On a drone's power drawer, one conductor joins the negative poles of two batteries and two outlet plugs. Plan sizes in mm, x from the centreline, y from the wing's trailing edge, forward negative.

- Battery terminals at x = ±61, y = -235.1; plug terminals at x = ±55, y = -45. All are 12 mm posts with M6 threads and end at one height.
- Positive terminals on the same level: x = ±61 at y = -215.1, -190 and -140, x = 0 at y = -203 and -177, and x = ±55 at y = -65. Their conductors are 14 wide and stay within x = ±68.
- From y = -134 rearward the middle must stay open, 28 wide: the drawer slides out past two upright tubes.
- The drawer is 236 wide.
- About 57 A a side in a loaded hover, 113 A for a minute; up to 101 V.
- Damp air. 60 a year.

All four posts end at one height, so a flat bar joins them without a bend. I cut it by laser from 1.5 mm copper sheet.

The shape is a wide U. Its cross piece lies in front, at y = -235.1, because the middle must stay open further back. Both legs run rearward at x = ±96, outside every positive conductor, then turn in to the plugs. Nothing crosses, and the closest positive copper is 6 mm away, at the ends.

The bar is 14 mm wide, which gives 21 mm². One side's run of about 270 mm has 0.22 milliohm, so 113 A makes under 3 W. The 6.4 mm holes narrow it, but there the post and screw clamp it and share the current.

Because 101 V lies so near in damp air, the bar is coated in epoxy powder, with only the pads at the four holes masked. There the screws and washers of opposite poles stay bare, 8 mm apart, so they are sealed with insulating lacquer once they are tight. The ends and outer corners are round in plan, which does little for the coat: the laser leaves the sheet's edges square, and powder draws thin there as it melts. So the whole outline is rounded to 0.5 mm on both faces before the bar is coated. That leaves 13 mm flat for the 12 mm posts and washers. The holes' edges lie in the bare pads and stay square.

The part in OpenSCAD (millimetres):

```openscad
// Minus bar. Joins both battery contacts and both drawer plugs.

$fn = 96;
eps = 0.01;

PLATE = 3;
MAIN_SPAR = [-226, 2, 28, 25];
STOP_FRAME = MAIN_SPAR[0] - MAIN_SPAR[2] / 2 - PLATE - 0.1;
PACK_X = 61;
PACK_CONTACT = [PACK_X, STOP_FRAME + 18, 48, 36, 30, 22];
DRAWER_X = 55;
DRAWER_PLUG = [DRAWER_X, -55, 80, 40, 28, 26];
BAR = [14, 1.5];
BAR_EDGE = 0.5;  // radius along the outline, so that the coat holds there
TERMINAL = [12, 6, 12];
MINUS_X = 96;

// x and y of a terminal, which lies dy from the middle of its unit
function terminal(spec, dy) = [spec[0], spec[1] + dy];

// Round end of a bar, with both rims rounded
module bar_end() {
    rotate_extrude()
        hull() {
            square([BAR[0] / 2 - BAR_EDGE, BAR[1]]);
            for (z = [BAR_EDGE, BAR[1] - BAR_EDGE])
                translate([BAR[0] / 2 - BAR_EDGE, z])
                    circle(BAR_EDGE, $fn = 32);
        }
}

// Flat copper, in epoxy but for its pads. At 110 A it warms by 21 K.
module busbar(corners, terminals) {
    difference() {
        union() {
            for (i = [0 : len(corners) - 2])
                hull() {
                    translate(corners[i]) bar_end();
                    translate(corners[i + 1]) bar_end();
                }
        }
        // The holes' edges lie in the bare pads and stay square
        for (t = terminals, side = [-1, 1])
            translate([side * t[0], t[1], -eps])
                cylinder(d = TERMINAL[1] + 0.4, h = BAR[1] + 2 * eps);
    }
}

front = terminal(PACK_CONTACT, -10);
rear = terminal(DRAWER_PLUG, 10);

busbar([
    [-rear[0], rear[1]],
    [-MINUS_X, rear[1]],
    [-MINUS_X, front[1]],
    [MINUS_X, front[1]],
    [MINUS_X, rear[1]],
    rear
], [front, rear]);
```
